- Identifies a hobby servo from the side; 200,000 a year.
- It lies on one long wall of the case, 40.6 mm long, between seams 6.2 and 27.5 mm above the base. Its middle is 16.8 mm above the base.
- The case is 20.2 mm wide at the lower seam, and each wall leans in by 0.5° above it.
- The servo drops through a panel cut-out 20.5 mm wide, so the label has to pass through it too.
- It gets handled, and rubs on the panel's edge during fitting.

The cut-out leaves only 0.3 mm over the case's width, so thickness decides this part. PET film of 0.1 mm is tough enough to be rubbed and still passes. At the label's lower edge both long walls have leaned in by 0.05 mm each, so case and label together measure about 20.21 mm.

The outline is 28 × 10.4 mm. That keeps it more than 5 mm from both seams and leaves over 6 mm at each end of the wall, so hand placing needn't be exact. The corners are rounded to 0.3 mm, since a sharp corner is the first to lift. Die cutting from a roll suits a flat shape in these numbers.

The part in build123d (millimetres):

```python
"""Side label, drawn lying flat: the origin is the middle of its glued face, not the case's base."""

from build123d import *

LABEL_T = 0.1
SIDE_LABEL = (28, 10.4, 0.3)


def film_label(length, width, corner):
    with BuildPart() as label:
        with BuildSketch():
            RectangleRounded(length, width, corner)
        extrude(amount=LABEL_T)
    return label.part


result = film_label(*SIDE_LABEL)
```
